One driven wheel at each end of a shuttle has its chain running 20 mm further in than its sprocket would otherwise sit. We need the piece that goes between wheel and sprocket.

The wheel's neck ends in a flat face of 104 mm, which is the datum. A spigot of 79.97 mm stands 7.2 mm out from it, and four M6 threads, 11 deep, lie on a 92 mm circle. The plate sprocket is 7.2 mm thick, with an 80 mm bore and four 6.6 mm holes on the same circle; its near face must be 20 mm from the datum. A fixed axle, 44 mm thick, passes through the middle. The chain pulls up to 2.1 kN at 61 mm radius, both ways. Make 600 a year.

The sprocket has to stay centred and square, so the spacer repeats the wheel's own joint 20 mm further on. One side has an 80 mm recess, 7.5 deep, that slips over the neck's spigot and leaves 0.3 mm at its floor, so the flat faces meet first. The other has a 79.97 spigot, 7.2 long, for the sprocket.

Torque is 2.1 kN × 61 mm = 128 N m. Four long M6 screws clamp sprocket and spacer to the wheel together, through 6.6 mm holes. At about 9 kN each and a friction of 0.15 they hold 4 × 9 × 0.15 × 46 = 248 N m.

The screws squeeze the spacer with about 11 MPa, and the chain's pull and torque add about 2 MPa of shear, so aluminium 6061 is enough. It is turned from thick-walled tube and drilled. The 70 mm bore clears the axle by 13 mm all round.

CAD program (OpenSCAD, mm):

```openscad
// Sprocket spacer. Sets the sprocket 20 mm further in; z = 0 at the free end of its spigot, and the neck's flat face, the datum, lies at z = 27.2.

$fn = 192;

LEAD_IN = 0.5;
PILOT_PLAY = 0.03;
ROW_PITCH = 20;
TOOTH_08B = 7.2;
NECK_D = 104;
NECK_PILOT = 80;
NECK_CIRCLE = 92;
CLEARANCE = 6.6;  // M6
eps = 0.01;

module bolt_circle(diameter) {
    for (n = [0:3])
        rotate(45 + 90 * n) translate([diameter / 2, 0]) children();
}

pilot = (NECK_PILOT - PILOT_PLAY) / 2;
length = TOOTH_08B + ROW_PITCH;
floor = ROW_PITCH - 0.3;

// Half the section of a round piece, from corners [radius, z]
module half_section() {
    polygon([
        [35, 0],
        [pilot - LEAD_IN, 0],
        [pilot, LEAD_IN],
        [pilot, TOOTH_08B],
        [NECK_D / 2, TOOTH_08B],
        [NECK_D / 2, length],
        [NECK_PILOT / 2 + LEAD_IN, length],
        [NECK_PILOT / 2, length - LEAD_IN],
        [NECK_PILOT / 2, floor],
        [35, floor]
    ]);
}

module spacer() {
    difference() {
        rotate_extrude() half_section();
        bolt_circle(NECK_CIRCLE)
            translate([0, 0, TOOTH_08B - eps])
                cylinder(h = ROW_PITCH + 2 * eps, d = CLEARANCE);
    }
}

spacer();
```
